When a plate stage slides out through a fixed frame, this part must meet the frame and hold a spring-loaded jaw back by 5 mm while the stage runs on. From the stage's centreline and top face, it is fixed with M3 screws to the ends of two rods, 20 mm to each side at 9 mm height, which pull on it with 8 N each; the frame's window reaches 99 mm to each side and is solid beyond that, and inside the instrument it passes between fixed arms 220 mm apart and under a part 20 mm above the stage. One goes into each instrument, 200 a year, where water and ethanol may reach it.

The bar has to be wider than the 198 mm window and narrower than the 220 mm between the arms. At 209 mm it overlaps the frame by 5.5 mm on each side and passes the arms with 5.5 mm to spare. It is 14 mm high and centred on the rods' height, so the frame's push lies in line with them and doesn't tip the jaw.

Stiffness decides the material, since any bending is lost from the jaw's 5 mm. Each end is a lever of 79 mm with 8 N. In 3 mm stainless, ends and middle together give about 0.4 mm; aluminium would give nearly three times as much. The stress at the 3.4 mm screw holes is 8 x 79 / (10.6 x 3² / 6) = 40 MPa, which is low.

It is a flat laser-cut strip with 2 mm corners and two holes, tumbled and passivated.

CAD program (FreeCAD, mm):

```python
"""Source catch."""

import FreeCAD as App
import Part
from FreeCAD import Vector

Y = Vector(0, 1, 0)
CLEAR = {3: 3.4, 4: 4.5, 5: 5.5, 8: 9}

STAGE_HALF = 96.5
RODS = [(-20, 9), (20, 9)]
CATCH_T = 3


def slab(us, vs, r, thick):
    """A plate in x and z with rounded corners, from y = 0 to its thickness."""
    box = Part.makeBox(us[1] - us[0], thick, vs[1] - vs[0], Vector(us[0], 0, vs[0]))
    corners = [e for e in box.Edges if e.BoundBox.YLength > thick / 2]
    return box.makeFillet(r, corners)


def holes(shape, spots, d, depth):
    drills = [Part.makeCylinder(d / 2, depth + 2, Vector(x, -1, z), Y) for x, z in spots]
    return shape.cut(drills)


def make_catch(stage_half):  # its ends meet the door frame in line with the rods
    half = stage_half + 8
    middle = RODS[0][1]
    catch = slab((-half, half), (middle - 7, middle + 7), 2, CATCH_T)
    return holes(catch, RODS, CLEAR[3], CATCH_T)


result = make_catch(STAGE_HALF)
Part.show(result)
```
